Root member of a robotic hand's thumb. Datum: root axis; y runs to the middle joint, x toward the hand's outside when the thumb points straight off the palm.

- Root (0, 0) and middle joint (0, 23.5): at each, a bush with a 9.5 mm flange is clamped to this part by an M2.5 screw, and the neighbour turns on the bush.
- Push rod's ball end at (−8, 3.7), held by an M2 screw; up to about 70 N.
- Tip link's pin at (−4.5, 27.3): an M2 shoulder screw, 17 N, removed for service.
- The palm's face is 15 from the root axis. Fully open, the thumb leans 71° outward from square to the palm. Forced further, it must stop against the palm at 73°, between 5.5 and 9.5 out from the root's foot.

300 a year, indoors.

All the interfaces lie in one plane, so this is one laser-cut plate of 4.5 mm acrylic, with its holes drilled in a jig.

The bushes are clamped here and turn in the neighbours. Both joints therefore need only 2.6 mm clearance holes: the screws pass through to nuts, and no thread in acrylic carries the joints. The rod's hole is 2.2 mm and sits in a lobe on one side, 8.8 mm from the root. The link's pin gets a 3 mm hole for a brass insert, with 1.8 mm of acrylic round it.

The stop is a heel on the other side, about 16 to 18 mm from the root. I take the two landing points on the palm, turn them by 73° into this plate's own frame, and use them as corners. The heel then lands flat, not on a point.

CAD program (CadQuery, mm):

```python
"""Thumb first phalanx."""

import math
import cadquery as cq

SHEET = 4.5  # black cast acrylic
M2 = 2
CLEAR = {M2: 2.2}
INSERT_D = 3
BUSH_BORE = 2.6
THUMB_TRAVEL = (-71, 6.5)  # shut, its tip lies over the ring finger's
OVERTRAVEL = 2  # deg past open, where the heel of a first phalanx lands on the palm if its digit is pushed back
THUMB_HEEL = (5.5, 9.5)


def heel(knuckle, travel, landing):
    """Corners on the palm's face, as they lie in the first phalanx that lands there."""
    angle = math.radians(OVERTRAVEL - travel[0])
    c, s = math.cos(angle), math.sin(angle)
    corners = []
    for at in landing:
        x, y = at[0] - knuckle[0], at[1] - knuckle[1]
        corners.append((x * c - y * s, x * s + y * c, 1))
    return corners


THUMB_KNUCKLE = (0, 15)
THUMB_L, THUMB_ROD = 23.5, (-8, 3.7)
THUMB_LINK = (-4.5, 27.3)  # the tip folds only a little, so that it reaches the fingers
THUMB_FIRST = [(-8, -9.3, 8), (8, -9.3, 7), *heel(THUMB_KNUCKLE, THUMB_TRAVEL, [(x, 0) for x in THUMB_HEEL]), (6, 13, 8), (6.3, 30, 6), (-8, 31.3, 4.5), (-8.5, 20, 6), (-6.3, 14, 5), (-12.2, 3.7, 5)]
HOLES = [(CLEAR[M2], [THUMB_ROD]), (BUSH_BORE, [(0, 0), (0, THUMB_L)]), (INSERT_D, [THUMB_LINK])]

thickness = SHEET

plate = cq.Workplane("XY").polyline([c[:2] for c in THUMB_FIRST]).close().extrude(thickness)
for x, y, radius in THUMB_FIRST:
    plate = plate.edges(cq.selectors.NearestToPointSelector((x, y, thickness / 2))).fillet(radius)

for diameter, places in HOLES:
    plate = plate.faces(">Z").workplane(origin=(0, 0, 0)).pushPoints(places).hole(diameter)

result = plate
```
